- Two of these support a removable wire feeder, 19 kg with its spool, above a cart's beam.
- The beam is a steel box tube, 100 mm wide, with 4 mm corner radii. The joint to it is permanent.
- Datum: the beam's centre line and top. The feeder's flat base lies 40 mm above it.
- A hand-turned M6 knob, 32 mm in diameter, holds the feeder from below at 92 mm to the left. Fingers need 20 mm between knob and beam.
- The feeder's centre of mass is 29 mm left of the centre line and about 145 mm above its base.
- Sideways jolts reach the feeder's own weight.
- 400 a year.

The feeder should rest on metal and not hang on its knobs. The riser is a channel of 4 mm S235, laser-cut and bent, with its two 40 mm walls standing on the beam. It is 92 mm long across the beam, exactly the tube's flat, so the welds keep off the rounded corners. The feeder's centre of mass lies within it.

The top runs on to the left as a 40 mm wide ear, with one 6.6 mm hole for the knob, 92 mm from the beam's centre line and midway across the ear's width. A plain ear would stop the knob's M6 stud; the hole leaves it 0.3 mm all round. The knob's edge is 92 − 16 − 50 = 26 mm from the beam, enough for fingers.

A 1 g jolt to the left is the worst, as the ears must take it. It tips the feeder with 27 N·m; at the channel's edge its weight returns 3.2. That leaves 11.9 N·m for each ear, over 40 × 4² / 6 = 107 mm³, or 111 MPa: half of yield.

CAD program (CadQuery, mm):

```python
"""Shelf riser."""

import cadquery as cq

DECK_T = 4
BEAM_W = 100
RISER_W = 56
RISER_H = 40
STAR_X = -92
KNOB_HOLE = 6.6  # clears the knob's M6 stud
TUBE_CORNER = 4


def make_shelf_riser():
    """A channel that stands on the beam, with an ear for the knob. Drawn upside down: its top lies on z = 0, its walls rise to the beam's top at z = 40, and x runs to the left from the beam's centre line."""
    x, y, end = BEAM_W / 2 - TUBE_CORNER, RISER_W / 2 - 2 * DECK_T, 14 - STAR_X
    inside = (
        cq.Workplane("XY", origin=(0, 0, DECK_T))
        .box(2 * x, RISER_W - 2 * DECK_T, RISER_H - DECK_T, centered=(True, True, False))
        .edges("|X and <Z")
        .fillet(DECK_T)
    )
    channel = (
        cq.Workplane("XY")
        .box(2 * x, RISER_W, RISER_H, centered=(True, True, False))
        .edges("|X and <Z")
        .fillet(2 * DECK_T)
        .cut(inside)
    )
    ear = (
        cq.Workplane("XY", origin=(x, 0, 0))
        .box(end - x, 2 * y, DECK_T, centered=(False, True, False))
        .edges("|Z and >X")
        .fillet(10)
    )
    knob_hole = cq.Workplane("XY", origin=(-STAR_X, 0, -1)).circle(KNOB_HOLE / 2).extrude(DECK_T + 2)
    return channel.union(ear).cut(knob_hole)


result = make_shelf_riser()
```
